- Closes the front of a bench instrument's base, over the power supply; it comes off for service.
- Datum: base centre at bench level; x right, y back, z up (mm).
- It rests on base flanges at z 126, with M4 threads at x ±300, y −275 and −122.
- A front lip, face at y −303.5, has M4 threads at x ±161, z 50. The base's underside is at z 28.
- Fixed corner panels fill |x| 267 to 315. They are upright at y −305 up to z 100, then lean back 25°. The cover continues their surface.
- The deck starts at y −100. Its underside has a recess 11 deep, from z 126 to 129.5, with a foam strip 6 wide and 3 thick on the recess's roof, to be squeezed by a third.
- An earth lead needs an M4 stud at (−43, −180).
- A turntable sweeps above z 146.
- Spills and ethanol; 100 a year.

The cover has to follow the corner panels, reach the outer screws and press evenly on the foam. One sheet of 1.5 mm DC01 steel, laser cut, bent and powder coated, does all three.

On the flanges its top lies at z 127.5. That leaves 2 mm for the 3 mm foam, the third that is asked for. The front is 533.2 mm wide, 0.4 mm clear of each corner panel, while the top spreads to 630 mm so that its ears reach the screws at x ±300.

The rear edge runs across the whole base with no screw in the middle, and the foam pushes it down. A 30 mm rib, bent down at y −89.4, stiffens it and stays 0.4 mm short of the recess's end. Holes of 5 mm for M4 let the cover settle between the panels. The top is cut back beside the front bend so that the ears stay flat.

The 4 mm hole takes a press-in M4 earth stud, pointing down. Its thread and a pad 10 mm across round it, on the cover's underside, are masked from the powder coat, so that the earth lead's tag meets bare steel.

The part in build123d (millimetres):

```python
"""Front cover."""

from math import radians, tan
from build123d import *

UP = (0, 0, 1)
FRONT = (0, -1, 0)
CLEAR = {2: 2.4, 2.5: 2.9, 3: 3.4, 4: 4.5, 5: 5.5, 6: 6.6}


def pair(x, *ys):
    return [(side * x, y) for side in (-1, 1) for y in ys]


HALF_W, HALF_D, SHEET = 315, 305, 1.5
FOOT_H, PAN_TOP, KNEE, SLOPE = 28, 126, 100, 25
PANEL_X = 267
GAP = 0.4
COVER_TOP = PAN_TOP + SHEET
COVER_RIB = 30
COVER_SCREWS, FRONT_SCREWS = pair(300, -275, -122), pair(161, 50)
COVER_EARTH = (-43, -180)
CHASSIS_FRONT = -100
LAP = (11, 3.5)


def facing(origin, way):
    return Plane(origin, z_dir=way).location


def on_z(points, z, way=UP):
    return [facing((x, y, z), way) for x, y in points]


def on_y(points, y, way):
    return [facing((x, y, z), way) for x, z in points]


def holes(places, d, depth=None):
    with Locations(*places):
        Hole(d / 2, depth)


def folded(plane, points, t, span, right=False):
    """Sheet of thickness t with inside radii of t, left of the line (or right), between two offsets of the plane."""
    way = [(Vector(b) - Vector(a)).normalized() for a, b in zip(points, points[1:])]
    side = [Vector(-w.Y, w.X) * (-1 if right else 1) for w in way]
    middle = [Vector(p) + (a + b) * (t / 2 / (1 + a.dot(b))) for p, a, b in zip(points, side[:1] + side, side + side[-1:])]
    with BuildSketch(plane.offset(min(span))) as section:
        with BuildLine():
            FilletPolyline(*middle, radius=1.5 * t)
        trace(line_width=t)
    extrude(section.sketch, max(span) - min(span), plane.z_dir)


def slope(z):
    return -HALF_D + (z - KNEE) * tan(radians(SLOPE)), z


half, rib, ear = PANEL_X - GAP, CHASSIS_FRONT + LAP[0] - GAP, slope(COVER_TOP)[0]
rear = rib - 3 * SHEET
with BuildPart() as cover:
    with BuildSketch(Plane.XY.offset(PAN_TOP)):
        with Locations((0, (rear + ear) / 2)):
            RectangleRounded(2 * HALF_W, rear - ear, 3)
        with Locations((0, ear)):
            Rectangle(2 * (half + SHEET), 6, mode=Mode.SUBTRACT)
    extrude(amount=SHEET)
    folded(Plane.YZ, [(rib, COVER_TOP - COVER_RIB), (rib, COVER_TOP), slope(COVER_TOP), slope(KNEE), (-HALF_D, FOOT_H)], SHEET, (-half, half))
    holes(on_z(COVER_SCREWS, COVER_TOP) + on_y(FRONT_SCREWS, -HALF_D, FRONT), CLEAR[4] + 0.5, SHEET)
    holes(on_z([COVER_EARTH], COVER_TOP), 4, SHEET)

result = cover.part
```
